- Closes a small aircraft's tank vent or crankcase breather on the ground. It is taken out by hand before each flight and must not be forgotten.
- Screws into an aluminium fitting: M6 × 1, thread starting 2.5 mm below the fitting's face, hole 10 mm deep from that face.
- An O-ring, 6 mm bore and 1.5 mm cord, lies in a seat 9.8 mm across and 1.15 mm deep in the same face. The plug must press it flat.
- Carries a warning streamer on a wire ring, 24 mm across, of 1.4 mm wire.
- Touches petrol and oil; used with cold or gloved fingers.
- Two in each aircraft, 80 a year.

Fingers, petrol and a soft seal set this part. Acetal stands petrol and oil, cuts clean threads and does not wear the aluminium fitting. In red it is also seen. It is round but for two flats, so it is turned from bar, threaded and cross-drilled, and the flats are milled.

The head is 13 mm across. It covers the 9.8 mm seat with 1.6 mm of flat land all round, so the head stops on metal and the O-ring is squeezed by 0.35 mm, or 23%. The head stands 18 mm tall to give room for the fingers, but oily gloves would slip on a smooth round one: at a friction of 0.1, a pinch of 30 N turns it with only 0.04 N m. So it has two flats, 9 mm apart, from 5 mm up to the top. They are 9.4 mm wide: the same pinch, bearing 3 mm off the middle of each flat on opposite sides, turns it with 0.18 N m and needs no friction. They lie parallel to the cross hole, so that the ring comes out beside the fingers, and the foot under them stays round to keep the land whole.

The M6 stem is 7.5 mm long: about 5 mm of it engages, and it stays off the bottom of the 10 mm hole. Its end is chamfered to find the thread. A 4 mm cross hole, 13 mm up, passes the 1.4 mm ring freely and leaves 3 mm of plastic above it and 2.5 mm between it and each flat.

The part in FreeCAD (millimetres):

```python
"""Vent plug."""

import FreeCAD as App
import Part
from FreeCAD import Vector

CAP_STEM = 7.5
KEY_RING_HOLE = 4
GRIP, GRIP_FOOT = 9, 5  # across the flats for the fingers, and the height at which they start
X, Z = Vector(1, 0, 0), Vector(0, 0, 1)


def turned(profile):
    """A section in r and z, for a piece that is round about z."""
    points = [Vector(0, r, z) for r, z in profile]
    return Part.Face(Part.makePolygon(points + points[:1]))


def cap_profile(d, height):
    """With an M6 stem."""
    return [(0, -CAP_STEM), (2.3, -CAP_STEM), (3, 0.7 - CAP_STEM), (3, 0), (d / 2, 0), (d / 2, height - 1), (d / 2 - 1, height), (0, height)]


VENT_PLUG_PROFILE = cap_profile(13, 18)
VENT_PLUG_BORE = Part.makeCylinder(KEY_RING_HOLE / 2, 17, Vector(-7.5, 0, 13), X)

piece = turned(VENT_PLUG_PROFILE).revolve(Vector(0, 0, 0), Z, 360)
# flats, parallel to the cross hole
flats = [Part.makeBox(14, 4, 20, Vector(-7, y, GRIP_FOOT)) for y in (GRIP / 2, -GRIP / 2 - 4)]
for flat in flats:
    piece = piece.cut(flat)
piece = piece.cut(VENT_PLUG_BORE)

result = piece.removeSplitter()
Part.show(result)
```
